Design the middle of a metal daisy whose petals are 13 cut nails. It should look like the flower's raised eye and join the petals to the stem. Sizes are from the flower's axis and the nails' middle plane.

- The nails are 60 mm long and 3 mm thick, and widen evenly from 3 mm at the blunt point to 7.2 mm near the head. They lie radially in one plane, equally spaced, broad faces to the front, with their points about 11 mm from the axis.
- It must hold each nail in place for welding without a fixture.
- A 5 mm wire stem comes in along the axis from behind. Its end sits 3.5 mm in front of the nails' plane, and it is welded at the back.
- A finger may press with 10 N on any nail's head.
- The nails and the stem are weldable steel; colour is added after welding.
- 240 a year.

Drilled sockets let the piece act as its own fixture. Each is 4.6 mm in diameter and 6 mm deep: the drill's cone centres the nail's point, and at the mouth the nail measures 4.59 mm across its corners, so only its turn is set by eye.

With the points 11 mm out, a 34 mm rim gives that depth and leaves 0.8 mm between floors; a 30 mm rim would give only 4 mm of depth. At the rim the nails are 4.8 mm apart, so 2.5 mm fillets run together into one ring. Those welds carry the finger load, about 0.54 N·m at the rim.

The blank is turned from S235 bar. A dome 24 mm across and 12 mm high forms the eye, and a rounded skirt leads down to the rim. The flat back lies 3.5 mm behind the nails' plane, which leaves 1.2 mm of steel behind the sockets, or 0.7 mm at the chamfered rim. The stem's hole, 5.1 mm in diameter and 7 mm deep, stops the wire where it should end. An indexing jig spaces the sockets.

The part in OpenSCAD (millimetres):

```openscad
// Upper centre.

$fn = 96;

SEAT_D = 5.1;  // the hole that takes the stem's wire
UPPER_PETALS = 13;
RIM_D = 34;
DOME_R = 12;
SKIRT_R = RIM_D / 2 - DOME_R;
BLEND_R = 2;
BACK = 3.5;  // the flat back lies so far behind the nails
BACK_CHAMFER = 0.5;
STEM_SOCKET_DEPTH = 7;
NAIL_SOCKET_D = 4.6;
NAIL_SOCKET_DEPTH = 6;
DRILL_POINT = 118;
eps = 0.01;

function drill_cone(diameter) = diameter / 2 / tan(DRILL_POINT / 2);

// Points from one angle to the other, both ends included.
function arc(centre, r, from, to) =
    let (steps = ceil($fn * abs(to - from) / 360))
    [for (i = [0:steps])
        let (a = from + (to - from) * i / steps)
        centre + r * [cos(a), sin(a)]];

function without_ends(points) = [for (i = [1:len(points) - 2]) points[i]];

// Down from z = 0, ending in the drill's point.
module blind_hole(diameter, depth) {
    rotate_extrude()
        polygon([
            [0, eps],
            [0, -depth - drill_cone(diameter)],
            [diameter / 2, -depth],
            [diameter / 2, eps]
        ]);
}

// centre of the blend
function blend_centre() =
    let (
        to_dome = DOME_R + BLEND_R,
        to_skirt = SKIRT_R + BLEND_R,
        span = norm([DOME_R, SKIRT_R]),
        along = (pow(to_dome, 2) - pow(to_skirt, 2) + pow(span, 2)) / (2 * span),
        across = sqrt(pow(to_dome, 2) - pow(along, 2))
    )
    [
        (along * DOME_R + across * SKIRT_R) / span,
        SKIRT_R + (across * DOME_R - along * SKIRT_R) / span
    ];

// Their mouths on the rim.
module nail_sockets(petals) {
    for (i = [0:petals - 1])
        rotate([0, 0, i * 360 / petals])
            translate([RIM_D / 2, 0, 0])
                rotate([0, 90, 0])
                    blind_hole(NAIL_SOCKET_D, NAIL_SOCKET_DEPTH);
}

// from the crown over dome, blend and skirt to the rim
module centre() {
    dome = [0, SKIRT_R];
    skirt = [DOME_R, 0];
    blend = blend_centre();

    // Where the blend touches the dome and the skirt, as angles.
    dome_end = atan2(blend.y - dome.y, blend.x - dome.x);
    skirt_start = atan2(blend.y - skirt.y, blend.x - skirt.x);

    rotate_extrude()
        polygon(concat(
            arc(dome, DOME_R, 90, dome_end),
            without_ends(arc(blend, BLEND_R, 180 + dome_end, 180 + skirt_start)),
            arc(skirt, SKIRT_R, skirt_start, 0),
            [
                [RIM_D / 2, -BACK + BACK_CHAMFER],
                [RIM_D / 2 - BACK_CHAMFER, -BACK],
                [0, -BACK]
            ]
        ));
}

module stem_socket() {
    translate([0, 0, -BACK])
        rotate([180, 0, 0])
            blind_hole(SEAT_D, STEM_SOCKET_DEPTH);
}

difference() {
    centre();
    nail_sockets(UPPER_PETALS);
    stem_socket();
}
```
